Seal between the cabinet of a heated incubator and its removable top cover. It keeps warm, moist air in the chamber and out of the compartment with the heater's mains terminals.
- Datum: x from the cabinet's middle, y from its front face, in mm.
- Groove in the cover: 2 deep and 11.6 wide. Its outer edge runs at x ±379.8, y 8.2 and 537.8, with corners of 33.8 radius. A crossbar of the same width is centred at x 207.
- Opposite face: the cabinet's flat painted rim, and from x 200 to 305 a steel flange flush with it.
- Closing: the cover lands on the rim, so the groove's depth is all the height that remains.
- Force: four M6 screws at the corners, up to 762 apart, must close it without bending a foam cover.
- Exposure: 65 °C, moist air, ethanol vapour. The steel flange also carries the heater and reaches 100 °C above it, 30 mm from the crossbar.
- Output: 600 a year.

Four widely spaced screws can't press a hard gasket evenly, so I choose soft EPDM sponge. It yields to a small force and withstands moisture, ethanol and, at the crossbar beside the heater, up to 100 °C.

The sheet is 3 mm thick. Closed to 2 mm, it is squeezed by a third, which leaves something in hand where the moulded faces aren't quite flat. The band is 10 mm wide in an 11.6 mm groove and so has 0.8 mm on each side to spread.

Frame and crossbar are one piece, 758 × 528 mm outside. Strips would waste less sheet, but they would need butt joints at the corners and at both ends of the bar, and each joint could leak. A steel-rule die cuts the whole outline in one stroke. The outer corners have a 33 mm radius and the inner ones 23 mm, so the band keeps its width round the bend. Where the crossbar meets the frame, the corners are rounded by 3 mm.

The part in FreeCAD (millimetres):

```python
"""Top seal."""

import FreeCAD as App
import Part
from FreeCAD import Vector

CHAMBER_X = (-366, 285)
CHAMBER_Y = (22, 524)
CHAMBER_R = 20
SEAL_W = 10
SEAL_T = 3
SEAL_BAR = 207
SEAL_R = CHAMBER_R + 13
SEAL_X, SEAL_Y = (CHAMBER_X[0] - 13, 13 - CHAMBER_X[0]), (CHAMBER_Y[0] - 13, CHAMBER_Y[1] + 13)


def about(middle, length):
    return middle - length / 2, middle + length / 2


def wider(span, by):
    return span[0] - by, span[1] + by


def seal_edges(more=0):
    """The top seal's outline and its two windows, with the band wider by so much a side: x, y, radius of the left and of the right corners."""
    (left, right), ys, r = wider(SEAL_X, -SEAL_W - more), wider(SEAL_Y, -SEAL_W - more), SEAL_R - SEAL_W - more
    bar = about(SEAL_BAR, SEAL_W + 2 * more)
    return [(wider(SEAL_X, more), wider(SEAL_Y, more), SEAL_R + more, SEAL_R + more), ((left, bar[0]), ys, r, 3 - more), ((bar[1], right), ys, 3 - more, r)]


def rounded_face(xs, ys, left, right):
    up = Vector(0, 0, 1)
    arcs = [
        Part.makeCircle(left, Vector(xs[0] + left, ys[0] + left, 0), up, 180, 270),
        Part.makeCircle(right, Vector(xs[1] - right, ys[0] + right, 0), up, 270, 360),
        Part.makeCircle(right, Vector(xs[1] - right, ys[1] - right, 0), up, 0, 90),
        Part.makeCircle(left, Vector(xs[0] + left, ys[1] - left, 0), up, 90, 180),
    ]
    edges = []
    for arc, following in zip(arcs, arcs[1:] + arcs[:1]):
        edges.append(arc)
        edges.append(Part.makeLine(arc.valueAt(arc.LastParameter), following.valueAt(following.FirstParameter)))
    return Part.Face(Part.Wire(edges))


def seal_outline(more):
    band, *windows = [rounded_face(*edge) for edge in seal_edges(more)]
    for window in windows:
        band = band.cut(window)
    return band


seal = seal_outline(0).extrude(Vector(0, 0, SEAL_T))

result = seal
Part.show(result)
```
